Two machined aluminium faces meet at the back of a servo motor, and this part seals them against dust and water jets. All positions are from the motor's axis, in mm.

- Both faces: 60 square, with corners relieved to 39 flats and R5 roots. The rear face is only a rim, 1.8 wide, that broadens round the feet; draft takes 0.1 off each side of the front face.
- A Ø50.7 spigot passes through the middle.
- Four solid feet, Ø6, at (15.5, 26) and every 90°, hold the faces 1.15 apart, within 0.05. Cover screws pass through the feet and are not sealed themselves.
- Sunk screw heads, in Ø5.3 holes, lie flush at (−15.5, 26) and every 90°. They must be covered.
- Oil mist; up to about 95 °C.
- Allow for 0.2 of variation in thickness.
- Quantity: 50,000 a year.

Nitrile sheet stands oil mist, and a flat seal can be cut on a steel-rule die. I take 1.5 mm: squeezed to 1.15 mm it is compressed by 23 %. With the thinnest sheet and the highest feet, 1.3 against 1.2 mm, 0.1 mm of squeeze remains. That is little, so the worst pairing should be leak-tested.

The outline follows the housing but is cut back round the four feet with 0.2 mm of clearance. The seal therefore runs inside the cover screws, and water that creeps along their threads stays outside. The feet also locate the gasket.

The bore is 51 mm, clear of the spigot. Between bore and foot the land is 30.3 − 3.2 − 25.5 = 1.6 mm. Over the sunk screw heads the rubber runs on unbroken, but the rear face's rim ends over their holes, so only the strip outside the holes seals. It is the narrowest land: 30 − 0.1 − 26 − 2.65 = 1.25 mm, with 0.1 for the draft. The leak test should watch these four places.

CAD program (CadQuery, mm):

```python
"""Cover gasket."""

import cadquery as cq

SIDE = 60
FLAT = 39  # width of each flat, between the corner reliefs
RELIEF_R = 5  # root of a relief: it clears the head of an M5 screw
EDGE_R = 1.5
LOBE_X, LOBE_Y = 15.5, 26  # a screw lies in each lobe of the section
GASKET_T = 1.5
COVER_SPIGOT_D = 50.8
COVER_FOOT_D = 6


def housing_outline(thickness):
    """The square with four relieved corners that flange, frame, bracket and cover share."""
    reliefs = (
        cq.Workplane("XY")
        .rarray(SIDE + FLAT, SIDE + FLAT, 2, 2)
        .rect(SIDE, SIDE)
        .extrude(thickness)
        .edges("|Z")
        .fillet(RELIEF_R)
    )
    return (
        cq.Workplane("XY")
        .rect(SIDE, SIDE)
        .extrude(thickness)
        .cut(reliefs)
        .edges("|Z")
        .filter(lambda e: max(abs(e.Center().x), abs(e.Center().y)) > SIDE / 2 - 0.01)
        .fillet(EDGE_R)
    )


def cover_corners(x, y, radius, thickness):
    """Four squares that reach outward from (x, y), one at each cover screw."""
    cx, cy = x + 10, y + 10
    return (
        cq.Workplane("XY")
        .pushPoints([(cx, cy), (-cy, cx), (-cx, -cy), (cy, -cx)])
        .rect(20, 20)
        .extrude(thickness)
        .edges("|Z")
        .fillet(radius)
    )


COVER_GASKET_BORE, FOOT_ROOM = COVER_SPIGOT_D + 0.2, COVER_FOOT_D / 2 + 0.2

# It passes inside the cover's feet, which locate it, so the screws lie outside the seal.
gasket = (
    housing_outline(GASKET_T)
    .cut(cover_corners(LOBE_X - FOOT_ROOM, LOBE_Y - FOOT_ROOM, FOOT_ROOM, GASKET_T))
    .faces(">Z")
    .workplane(origin=(0, 0, 0))
    .hole(COVER_GASKET_BORE)
)

result = gasket
```
